- Base plate of a 50 kg robot, 68 mm above the floor. Datum: midway between the legs, y to the back.
- Legs: 100 mm flanges at (±108, 0), M8 on 80 mm.
- Wheels 140 × 45 at (±198, −72), on 20 mm arms at x ±160: M5 at y −190/−160, M8 at −237, and a set screw in the arm that stands on solid plate at −258. Cables enter at the axles, other leads pass at (±40, −258), (0, 58) and (−90, −110).
- Casters (±155, −280/206): M5 on 38 mm, up to 180 N each in front and 220 N each behind.
- M4: (±100, ±63), (±55, −275), (±205, −205/110), (±62, 172), (±177, 120), (±104, −72), (±123, −172), (±67, −228); 140 × 60 at (0, −108).
- M3: 102 × 104 at (0, −3), 84 × 68 at (0, −110), 48 × 68 at (108, −122).
- Screws from below: (±124, −312/−278), (±197, 98/170), 56 × 56 at (0, −208).
- Surrounding rim, inside: x ±233.

Everything in the base bolts to one level, so a flat plate does the job: laser-cut S235, tapped and powder-coated. Nothing is bent, and every hole is placed from one datum.

The outline leaves open bays for the wheels and narrower slots for their arms, with 3 mm between plate and arm on the inner side. On the outer side each slot opens into its bay. A notch at each axle lets the motor's cable through. Between the two notches the plate narrows to 224 mm, about 210 after the threads.

Two front casters at 180 N, 0.22 m ahead, bend that waist with 79 N m. At 5 mm thickness this is about 90 MPa. At 3 mm it would be 250, past the steel's yield of 235. The 5 mm also gives the M3 to M5 screws enough thread, so no nuts are needed under the robot.

Leg bolts and rib screws come from below through clearance holes. Four 16 mm holes with bushings pass the other leads.

CAD program (CadQuery, mm):

```python
"""Chassis."""

import cadquery as cq

TURRET_Y = -208
PLATE = 5
WHEEL_Y = -72
SWING_X = 160
SWING_SPRING_Y = -237
CASTERS = [(155, -280), (155, 206)]
CASTER_BOLTS = 38
BATTERY, BATTERY_Y = (320, 84, 62), 116  # 42 cells of size 21700, seven in series
COLUMN_X = 108
FLANGE_BOLTS = 80
COVER_PILLARS = [(100, -63), (100, 63)]
PAN_PILLARS = [(55, -275), (205, -205), (205, 110), (62, 172)]
TOE_RIB_X = 124
TOE_RIB_SCREWS = (-312, -278)
HEEL_RIB_X = 197
HEEL_RIB_SCREWS = (98, 170)
LIDAR_PILLARS = 28
SPEAKER_AT = (95, -200)
SPEAKER_SCREWS = 56
DRIVER_AT = (0, -108)
DRIVER_SCREWS = (140, 60)
POWER_BOARD = (110, 112)
POWER_BOARD_AT = (0, -3)
CONTROL_BOARD = (56, 76)
CONTROL_BOARD_AT = (108, -122)
BOARD_EDGE = 4
SENSOR_BOARD = (92, 76)
SENSOR_BOARD_AT = (0, -110)
CLEAR = {2: 2.4, 2.2: 2.6, 2.5: 2.9, 2.9: 3.4, 3: 3.4, 3.5: 3.9, 4: 4.5, 5: 5.5, 6: 6.6, 8: 9}  # clearance holes
BOTH = (1, -1)


def corners(width, height=None, at=(0, 0)):
    return [(at[0] + i * width / 2, at[1] + j * (height or width) / 2) for i in BOTH for j in BOTH]


def paired(points):
    return [(side * x, y) for side in BOTH for x, y in points]


SWING_BRACKET_SCREWS = (-190, -160)
STRAP_X = BATTERY[0] / 2 + 17
STRAP_Y = BATTERY_Y + 4
NOTCH_X = (112, SWING_X - 13)
NOTCH_HALF = 11
GUARD_SCREW_X = 104
CHASSIS_EDGE = [(0, -296), (40, -298), (100, -333), (170, -331), (216, -280), (226, -200), (226, WHEEL_Y - 77), (SWING_X + 13, WHEEL_Y - 77),
                (SWING_X + 13, WHEEL_Y - 70), (SWING_X - 13, WHEEL_Y - 70), (NOTCH_X[1], WHEEL_Y - NOTCH_HALF), (NOTCH_X[0], WHEEL_Y - NOTCH_HALF),
                (NOTCH_X[0], WHEEL_Y + NOTCH_HALF), (NOTCH_X[1], WHEEL_Y + NOTCH_HALF), (SWING_X - 13, WHEEL_Y + 23), (SWING_X + 13, WHEEL_Y + 23),
                (SWING_X + 13, WHEEL_Y + 77), (224, WHEEL_Y + 77), (212, 180), (182, 238), (120, 238), (42, 172)]
CHASSIS_LEAD_HOLES = [(-40, -258), (40, -258), (0, 58), (-90, -110)]
RIB_SCREWS = paired([(TOE_RIB_X, y) for y in TOE_RIB_SCREWS] + [(HEEL_RIB_X, y) for y in HEEL_RIB_SCREWS])


def board_holes(size, at=(0, 0)):
    return corners(size[0] - 2 * BOARD_EDGE, size[1] - 2 * BOARD_EDGE, at)


def flange_bolts():
    return [p for side in BOTH for p in corners(FLANGE_BOLTS, at=(side * COLUMN_X, 0))]


def speaker_pillars():
    return paired(corners(SPEAKER_SCREWS, at=SPEAKER_AT)[::3])


def flat_plate(outline, thickness, drilled):
    """A plate from z = 0 up, with holes by diameter."""
    part = cq.Workplane("XY").polyline(outline).close().extrude(thickness).edges("|Z").fillet(3)
    for diameter, points in drilled.items():
        part = part.faces(">Z").workplane(origin=(0, 0, thickness)).pushPoints(points).hole(diameter)
    return part


outline = CHASSIS_EDGE + [(-x, y) for x, y in CHASSIS_EDGE[:0:-1]]

result = flat_plate(outline, PLATE, {
    3: board_holes(POWER_BOARD, POWER_BOARD_AT) + board_holes(CONTROL_BOARD, CONTROL_BOARD_AT) + board_holes(SENSOR_BOARD, SENSOR_BOARD_AT),
    4: paired(COVER_PILLARS + PAN_PILLARS + [(STRAP_X, STRAP_Y), (GUARD_SCREW_X, WHEEL_Y)]) + speaker_pillars() + corners(*DRIVER_SCREWS, DRIVER_AT),
    CLEAR[4]: corners(2 * LIDAR_PILLARS, at=(0, TURRET_Y)) + RIB_SCREWS,
    5: paired([(SWING_X, y) for y in SWING_BRACKET_SCREWS] + [p for at in CASTERS for p in corners(CASTER_BOLTS, at=at)]),
    8: paired([(SWING_X, SWING_SPRING_Y)]),
    CLEAR[8]: flange_bolts(),
    16: CHASSIS_LEAD_HOLES})
```
